- Spreads the load of two drone legs along a soft foam foot, which is 80 mm wide, 62 mm high and 360 mm long.
- Lies in the top of the foam, flush with it, so that the legs stand directly on it.
- From the foot's middle, the legs are centred at ±100 mm and are 25 mm square.
- A cleat 20 mm wide lies on top, inboard of each leg, with 3.2 mm rivets at ±59.5 and ±73.5 mm.
- Hard landing on this foot alone: 421 N, half through each leg.
- Enough foam must remain underneath to cushion the landing.
- Wet grass and gravel. 20 a year.

Without something stiff on top, the legs would punch into the foam. The skid therefore runs the foot's full 360 mm.

If the foam pushes back evenly, it gives 421 / 360 = 1.17 N/mm. The 80 mm beyond each leg's middle then bends with 1.17 × 80² / 2 = 3.7 N m. A 20 mm square tube with a 0.8 mm wall has a modulus of 378 mm³, so the stress is about 10 MPa.

Strength would allow less, but 20 mm matches the cleats' width and gives the foam wide support. Sunk flush, it leaves 42 mm of foam below to take the landing.

I use 6063-T6, which stands up to wet ground, sawn square. The only other work is four 3.3 mm rivet holes in the top wall. The lower wall stays whole against the foam.

CAD program (build123d, mm):

```python
"""Skid."""

from typing import NamedTuple
from build123d import *

TUBE, SMALL_TUBE, TUBE_R = 25, 20, 1
WALL = 0.8  # of both square tubes
RIVET_HOLE = 3.3
FRAME_Y = 100  # from the foot's middle to the middle of each leg
FOOT_L = 360
FOOT_RIVETS = (14, 28)
UP = (Align.CENTER, Align.CENTER, Align.MIN)


class Bore(NamedTuple):
    at: tuple
    along: tuple
    d: float
    depth: float


SKID_BORES = [Bore((0, s * (FRAME_Y - TUBE / 2 - y), SMALL_TUBE / 2), (0, 0, -1), RIVET_HOLE, WALL) for s in (1, -1) for y in FOOT_RIVETS]


def tube_section(size, plane):
    with BuildSketch(plane) as section:
        RectangleRounded(size, size, TUBE_R)
        Rectangle(size - 2 * WALL, size - 2 * WALL, mode=Mode.SUBTRACT)
    return section.sketch


def drill(bores):
    for bore in bores:
        with Locations(Plane(bore.at, z_dir=bore.along)):
            Cylinder(bore.d / 2, bore.depth, align=UP, mode=Mode.SUBTRACT)


with BuildPart() as skid:
    extrude(tube_section(SMALL_TUBE, Plane.XZ), FOOT_L / 2, both=True)
    drill(SKID_BORES)

result = skid.part
```
